- Carries an energy chain beside a robot's moving arm; the chain lies down and lifts off as the arm's carriage travels.
- Datum: the arm's flat back, its lower edge, and the chain's fixed pivot; forward is positive.
- Arm: M4 threads 17 mm above its lower edge, at -35, 195 and 435 mm.
- Chain: 56 mm wide, its centre 42 mm from the arm's back. Its fixed end is held by two M4 screws from above, 30 mm behind the pivot and 28 mm apart. Its underside runs within 5 mm of the arm's lower edge.
- It must be supported to 500 mm in front of the pivot and kept from wandering sideways.
- Behind, the arm's bracket begins 72 mm from the pivot.
- Load: 20 N of chain and cables, or a 50 N knock on the outer edge.
- 20 needed a year.

This is a long, lightly loaded tray, so one folded sheet does it: 2 mm 5052-H32, laser-cut and anodised. It is 565 mm long and 82 mm wide. It ends 500 mm in front of the pivot and 7 mm short of the bracket.

A 32 mm flange lies against the arm and takes its three screws. A 16 mm lip on the outer side keeps the chain on the shelf and stiffens the free edge. The chain runs 8 to 10 mm clear of the bends and screw heads.

A 50 N knock at the lip gives 50 x 82 = 4,100 N mm at the bend. Even if only 150 mm of the 2 mm sheet takes it, that is 41 MPa.

Two clinch nuts in the floor hold the chain's fixed end, so its screws go in from above without a tool underneath.

The model, in OpenSCAD:

```openscad
/* Y shelf. x runs outward from the arm's back, z up from its lower edge. The chain's fixed pivot lies at y = 190, and forward is -y. */

$fn = 96;
eps = 0.01;

SIDES = [-1, 1];
CLEARANCE_M4 = 4.5;
CLINCH_M4 = 5.4;  // shank
Y_ORIGIN = [-60, 420, 1542];

CHAIN_SCREW = [30, 14];  // from the end pivot, from the middle
SHEET_T = 2;
SHELF_LIP = 16;
Y_SHELF_X = [Y_ORIGIN[0], 22];
Y_SHELF_Y = [-310, 255];
Y_SHELF_Z = 1475;
Y_SHELF_FLANGE = 32;
Y_SHELF_MOUNTS = [195, 425, 665];
Y_SHELF_MOUNT_Y = -50;
Y_CHAIN_START = [-18, 190];

t = SHEET_T;
wide = Y_SHELF_X[1] - Y_SHELF_X[0];
length = Y_SHELF_Y[1] - Y_SHELF_Y[0];

// A trough with round lower corners, inset from the sheet's outside.
module trough(inset, top) {
    hull() {
        for (x = [2 * t, wide - 2 * t])
            translate([x, 2 * t]) circle(2 * t - inset);
        translate([inset, 2 * t]) square([wide - 2 * inset, top - 2 * t]);
    }
}

// The bent sheet: square bends of inner radius t, a high flange and a low lip.
module profile() {
    difference() {
        trough(0, Y_SHELF_FLANGE);
        trough(t, Y_SHELF_FLANGE + eps);
        translate([wide - 2 * t, SHELF_LIP]) square([2 * t + eps, Y_SHELF_FLANGE]);
    }
}

difference() {
    translate([0, Y_SHELF_Y[1], 0]) rotate([90, 0, 0])
        linear_extrude(length) profile();

    // Screws into the arm
    for (x = Y_SHELF_MOUNTS)
        translate([-eps, Y_ORIGIN[1] - x, Y_ORIGIN[2] + Y_SHELF_MOUNT_Y - Y_SHELF_Z])
            rotate([0, 90, 0]) cylinder(d = CLEARANCE_M4, h = t + 2 * eps);

    // Clinch nuts under the chain's fixed end
    for (s = SIDES)
        translate([Y_CHAIN_START[0] - Y_SHELF_X[0] + s * CHAIN_SCREW[1], Y_CHAIN_START[1] + CHAIN_SCREW[0], -eps])
            cylinder(d = CLINCH_M4, h = t + 2 * eps);
}
```
